A rehabilitation glove drives the finger from its back; this part holds the finger to it from below. Without it the finger would drop away when the glove opens the hand, which pulls with up to 3 N here.

It is sewn to the rim of a cloth strip 25 mm wide that ends in half an ellipse 13 mm long. Measured back from that end, the strip folds at 24.5, 40.5 and 59.5 mm, by up to 37.5° at each. Inside, 3 mm of soft foam lies against the strip. The finger is up to 18 mm thick and may be clenched when a helper puts the glove on, so it must go in easily and stay felt through the cloth.

Skin contact, sweat, daily use. 60,000 a year.

Half an oval tube with a closed, rounded nose fits a finger from below. I cut it flat from neoprene and shape it over a finger-shaped form. The wall is 1 mm, thin enough to feel a ball through.

The rim is 25 mm wide, and its nose is 13 mm long, the same as the strip's, so the edges meet all round. The depth is 20 mm outside and 19 mm inside. An 18 mm finger and 3 mm of foam need 21 mm, so the cloth stretches by about 7 % and holds the finger against the back without play.

It is 58 mm long. That spans the last two folds and stops 1.5 mm short of the third, so it supports the last three links and doesn't bunch up where the finger bends next. The mouth is left fully open for a stiff finger.

The part in CadQuery (millimetres):

```python
"""Finger pocket. y runs from its open mouth at 0 to the tip at 58, where the strip ends; the rim lies at z = 0 and the pocket hangs below it."""

import cadquery as cq

POCKET_WALL = 1
STRIP_W = 25  # cloth along a digit
FINGER_NOSE, FINGER_DEPTH = 13, 20
FINGER_POCKET_L = 58
FINGER_POCKET = (FINGER_POCKET_L, FINGER_NOSE, FINGER_DEPTH)


def finger_form(length, nose, depth, start=-90, arc=360, inset=0, behind=0):
    """A finger of oval section along y, with a rounded tip, less inset all round; start and arc run from +x downward."""
    r = STRIP_W / 2 - inset
    stretch = (nose - inset) / r
    near, far = -behind / stretch, (length - nose) / stretch
    finger = (
        cq.Workplane("XY")
        .transformed(rotate=(0, start, 0))
        .moveTo(0, near)
        .lineTo(r, near)
        .lineTo(r, far)
        .tangentArcPoint((0, far + r), relative=False)
        .close()
        .revolve(arc, (0, 0, 0), (0, 1, 0))
    )
    scaling = cq.Matrix([[1, 0, 0, 0], [0, stretch, 0, 0], [0, 0, (depth - inset) / r, 0], [0, 0, 0, 1]])
    return cq.Workplane(obj=finger.solids().val().transformGeometry(scaling))


sizes = FINGER_POCKET
start = 0
arc = 180

result = finger_form(*sizes, start, arc).cut(finger_form(*sizes, start - 20, arc + 40, POCKET_WALL, 1))
```
